On top of a welding robot's arm, a hose retractor needs a support at its front end. The arm offers a round land of 250 mm diameter, 23 mm wide; its axis is the datum, with y to the left and z up. A strap closes round the land from below, with an M8 screw at y = ±147 and its top faces at z = −1. The retractor's base plate rests at z = 283 and takes two M8 screws at y = −97 and 7; posts further back hold it lengthwise. Two hose clamps sit on the front face with M6 screws: one pair at y = −168, z = 109.5 and 190.5, the other at (−159, 303) and (−205, 223). The hose can pull sideways with 475 N at z = 347. Spatter falls here. 400 are needed a year.

All the fixings lie in one plane across the arm, so a flat plate does the whole job. I mill it from 20 mm 6061-T6 and paint it. The thickness fits on the 23 mm land and leaves enough metal round M8 threads tapped into its edges.

A half ring of 125 mm radius sits on the land. Its ears end 1 mm above the axis, which leaves 2 mm to the strap, so the screws clamp the arm before the faces meet. The sideways pull gives 475 × 0.347 = 165 N m about the land's axis. The land is round, so only friction keeps saddle and strap from turning on it. With a coefficient of 0.15, each strap screw must clamp with 165 / (4 × 0.15 × 0.125) = 2,200 N, which an M8 screw gives with ease.

The plate rises to a flat top for the retractor, and a horn on the right carries the upper hose clamp. Below the flat top a window of 125 × 96 mm takes out metal that carries little, and leaves a 58 mm leg on the side of the hoses.

The part in OpenSCAD (millimetres):

```openscad
// Arm saddle. x points forward, and z = 0 lies 55 mm above the land's axis, so heights here are 55 less than those from the axis.

$fn = 192;

eps = 0.01;
ARM_DROP = 55;
PITCH = [[6, 1], [8, 1.25]];
SADDLE_X = 326;
SADDLE_T = 20;
SADDLE_R = 125;
// protective hoses of the tool's supply and of the robot's own cables
DRESS_D = 66;
LOOM_D = 55;
RETRACTOR_Z = 237;
RETRACTOR_WALL = 3.1;
RETRACTOR_PLATE = 6;
OUTLET_Y = -45;
RETRACTOR_UNDER = RETRACTOR_Z - RETRACTOR_WALL - RETRACTOR_PLATE;

STRAP_EAR = SADDLE_R + 22;
ear = STRAP_EAR + 10;
split = 1 - ARM_DROP;

function xy(p) = [p[0], p[1]];
function unit(v) = v / norm(v);

// The arc that rounds corner p between its neighbours a and b.
function corner(a, p, b) =
    let (
        u = unit(xy(a) - xy(p)),
        v = unit(xy(b) - xy(p)),
        half = acos(u * v) / 2,
        centre = xy(p) + unit(u + v) * p[2] / sin(half),
        start = xy(p) + u * p[2] / tan(half) - centre,
        from = atan2(start[1], start[0]),
        sweep = (180 - 2 * half) * sign(u[1] * v[0] - u[0] * v[1]),
        steps = ceil(abs(sweep) * $fn / 360)
    )
    [for (i = [0 : steps]) centre + p[2] * [cos(from + sweep * i / steps), sin(from + sweep * i / steps)]];

// A closed shape through points [u, v] or [u, v, corner radius].
module outline(points) {
    n = len(points);
    polygon([
        for (i = [0 : n - 1])
            each len(points[i]) > 2
                ? corner(points[(i + n - 1) % n], points[i], points[(i + 1) % n])
                : [points[i]]
    ]);
}

module oblong(u0, v0, u1, v1, radius) {
    outline([[u0, v0, radius], [u1, v0, radius], [u1, v1, radius], [u0, v1, radius]]);
}

// A tapped hole down from z = 0, with its core drilled three pitches deeper.
module tap(d, depth) {
    pitch = lookup(d, PITCH);
    translate([0, 0, -depth])
        cylinder(d = d, h = depth + eps);
    translate([0, 0, -depth - 3 * pitch])
        cylinder(d = d - pitch, h = 3 * pitch + eps);
}

// The two screws of a hose holder on the front face.
module holder_cuts(y, z, hose, turn = 0, depth = 12) {
    translate([SADDLE_X + SADDLE_T, y, z])
        rotate([turn, 0, 0])
            for (side = [-1, 1])
                translate([0, 0, side * (hose / 2 + 13)])
                    rotate([0, 90, 0])
                        tap(6, depth);
}

module saddle_profile() {
    difference() {
        outline([
            [ear, split], [ear, split + 24, 4], [136, split + 24, 10], [110, 30, 80],
            [20, 92, 30], [20, RETRACTOR_UNDER, 4], [-140, RETRACTOR_UNDER, 10],
            [-140, 272, 6], [-170, 272, 6], [-228, 170, 14], [-188, 112, 20],
            [-188, 30, 10], [-ear, split + 24, 10], [-ear, split]
        ]);
        oblong(-130, 100, -5, 196, 14);
        translate([0, -ARM_DROP])
            circle(SADDLE_R, $fn = 360);
    }
}

difference() {
    translate([SADDLE_X, 0, 0])
        rotate([90, 0, 90])
            linear_extrude(SADDLE_T)
                saddle_profile();

    // strap screws
    for (side = [-1, 1])
        translate([SADDLE_X + SADDLE_T / 2, side * STRAP_EAR, split])
            rotate([180, 0, 0])
                tap(8, 16);

    // mast screws
    for (side = [-1, 1])
        translate([SADDLE_X + SADDLE_T / 2, OUTLET_Y + side * 52, RETRACTOR_UNDER])
            tap(8, 18);

    // arm dress
    holder_cuts(-182, 208, DRESS_D, -30);
    // arm loom
    holder_cuts(-168, 95, LOOM_D);
}
```
